At the end of its down stroke, a pallet stopper frees its lever lock by pressing a foot of the latch onto the painted aluminium flange. We need the sole for that foot.

Origin is the latch's pivot, y forward, z up, with the latch locked. The foot ends in a steel tongue centred at y = 35, z = -20. It is 8 mm wide along y, 3 mm thick, and stands straight out sideways for 4.5 mm.

The pivot sinks until it is 12.5 mm above the flange. By then the sole must have turned the latch by 20°, sliding about 4 mm forward on the way. The force is some 10 N, six times a minute, dry, from -10 to 60 °C. It should neither scratch the paint nor click loudly. Yearly number: 5,000.

Bare steel would scrape the paint, so the sole is acetal, which slides dry. At this volume a small two-plate mould pays, and the part is a flat 3 mm plate that simply drops out of it.

The latch turns while the sole is down, so the underside is an arc of 8 mm radius. Its centre lies 2.5 mm above the tongue's. After 20° that centre is 4.5 mm below the pivot, and 4.5 + 8 = 12.5 mm, which is just the height where the pivot stops. A flat sole, level with the tongue, would land flat and then tip onto its back edge and ride on that.

A slot of 8.2 x 3.2 mm takes the tongue with 0.1 mm all round. At 3 mm thick, the pad leaves 1.5 mm of tongue showing, to be spread over it with a chisel. The 14 mm width keeps at least 2.7 mm beside the slot, and the corners are rounded.

CAD program (build123d, mm):

```python
"""Latch pad. Drawn from the centre of its sole's arc, which is the brief's y = 35, z = -17.5. Here x is forward and y is up."""

from build123d import *

LATCH_T = 3
LATCH_BEND_R = 1.5
TONGUE_Y = (31, 39)
TONGUE_Z = -17
PAD_W, PAD_T, PAD_R, PAD_CENTRE_Z, PAD_TOP_Z, PAD_PLAY = 14, 3, 8, -17.5, -16, 0.2

with BuildPart() as pad:
    with BuildSketch() as outline:
        Circle(PAD_R)
        with Locations((0, PAD_TOP_Z - PAD_CENTRE_Z)):
            Rectangle(PAD_W, 2 * PAD_R, align=(Align.CENTER, Align.MAX), mode=Mode.INTERSECT)
        fillet(outline.vertices(), 1)
        with Locations((0, TONGUE_Z - LATCH_BEND_R - LATCH_T / 2 - PAD_CENTRE_Z)):
            Rectangle(TONGUE_Y[1] - TONGUE_Y[0] + PAD_PLAY, LATCH_T + PAD_PLAY, mode=Mode.SUBTRACT)
    extrude(amount=PAD_T)

result = pad.part
```
